We need the fine filter stage for a wind turbine gearbox's oil element, 1,500 a year. ISO VG 320 oil at -20 to +90 °C reaches it from outside, up to 200 l/min, and must leave on the inside filtered to 10 µm. Give it at least 3.5 m² of working medium, so that it lasts six months.

It surrounds a perforated tube of 112 mm outside diameter, which backs it against 15 bar from outside. Both ends stand in cap channels of 151 mm outside diameter, whose floors are 836 mm apart. Each channel holds epoxy 6 mm deep, which has to reach under the medium and seal it. A 0.5 mm fleece band is wound round the outside afterwards and must enter the channels too, so stay within 150 mm. No dirty oil may pass at any joint in the medium.

The area asked for, 3.5 m², has to fit between a 112 mm tube and a 150 mm limit, so the medium is pleated. It is 10 µm glass fibre between polyester fleeces, 0.5 mm thick in all, knife-pleated and heat-set.

The roots lie on a 113 mm circle, just clear of the tube, and the tips on 149 mm. One pleat uses about 36.7 mm of medium. The pack is 834 mm high, which leaves 1 mm under each end for epoxy. Another 5 mm at each end is buried, so 824 mm works: 132 × 36.7 × 824 gives 4.0 m². With 110 pleats it would be 3.3 m², too little.

The folds have a 0.5 mm inside radius. That leaves about 1.5 mm between tips for dirty oil to enter and 0.7 mm between roots for clean oil to leave.

The sheet's two ends run straight out to the outside, side by side, where a strip of epoxy can close them.

The part in build123d (millimetres):

```python
"""Main pack."""

from math import asin, degrees
from build123d import *

COLLAR_H = 21
JOINT_Z = 852  # top of the upper cap, from the underside of the lower one
FLOOR = 3
CHANNEL_H = 8
TUBE_D = 112
MAIN_D, MAIN_PLEATS = 149, 132
MEDIUM, FOLD_R = 0.5, 0.5  # all layers of a pack as one ply
ROOT_D = TUBE_D + 1
POT_UNDER = 1
SEAM_INSET = 0.05
COLLAR_Z = JOINT_Z - COLLAR_H
MAIN_TUBE_H = COLLAR_Z + CHANNEL_H - FLOOR
MAIN_H = MAIN_TUBE_H - 2 * POT_UNDER


def flank(d, pleats, side):
    """Tip and root end of the first flank, on its dirty face (side 1) or its clean face (-1)."""
    tip = Vector(d / 2 - FOLD_R - MEDIUM, 0)
    root = Vector(ROOT_D / 2 + FOLD_R + MEDIUM, 0).rotate(Axis.Z, 180 / pleats)
    lean = degrees(asin((2 * FOLD_R + MEDIUM) / (tip - root).length))
    normal = (tip - root).normalized().rotate(Axis.Z, 90 + lean)
    return tip + normal * (FOLD_R + MEDIUM * (1 + side) / 2), root - normal * (FOLD_R + MEDIUM * (1 - side) / 2)


def seam_edge(d, pleats, side, inset=0):
    """The first flank runs on straight to the pack's outside; a point on it, inset from there."""
    tip, root = flank(d, pleats, side)
    return tip + (tip - root) * ((d / 2 - SEAM_INSET - inset - tip.X) / (tip.X - root.X))


def mirrored(point):
    return Vector(point.X, -point.Y)


def pleat_face(d, pleats, side):
    """Flanks and folds of one face of the medium, all the way round."""
    tip, root = flank(d, pleats, side)
    pleat = [tip, root] + [mirrored(p).rotate(Axis.Z, 360 / pleats) for p in (root, tip)]
    points = [p.rotate(Axis.Z, k * 360 / pleats) for k in range(pleats) for p in pleat]
    points[0] = seam_edge(d, pleats, side)
    points[-1] = mirrored(points[0])
    crests = [ROOT_D / 2 + MEDIUM * (1 + side) / 2, d / 2 - MEDIUM * (1 - side) / 2] * pleats
    flanks = [Edge.make_line(a, b) for a, b in zip(points[::2], points[1::2])]
    folds = [Edge.make_three_point_arc(a, (a + b).normalized() * r, b) for a, b, r in zip(points[1::2], points[2::2], crests)]
    return flanks, folds


def pleat_section(d, pleats):
    """One sheet folded round the tube; its two ends stand side by side at +x."""
    faces = [edge for side in (1, -1) for edges in pleat_face(d, pleats, side) for edge in edges]
    with BuildSketch() as section:
        with BuildLine() as ends:
            Line(seam_edge(d, pleats, 1), seam_edge(d, pleats, -1))
            mirror(about=Plane.XZ)
        make_face([*ends.edges(), *faces])
    return section.sketch


section = pleat_section(MAIN_D, MAIN_PLEATS)
height = MAIN_H

with BuildPart() as body:
    extrude(section, amount=height, dir=(0, 0, 1))

result = body.part
```
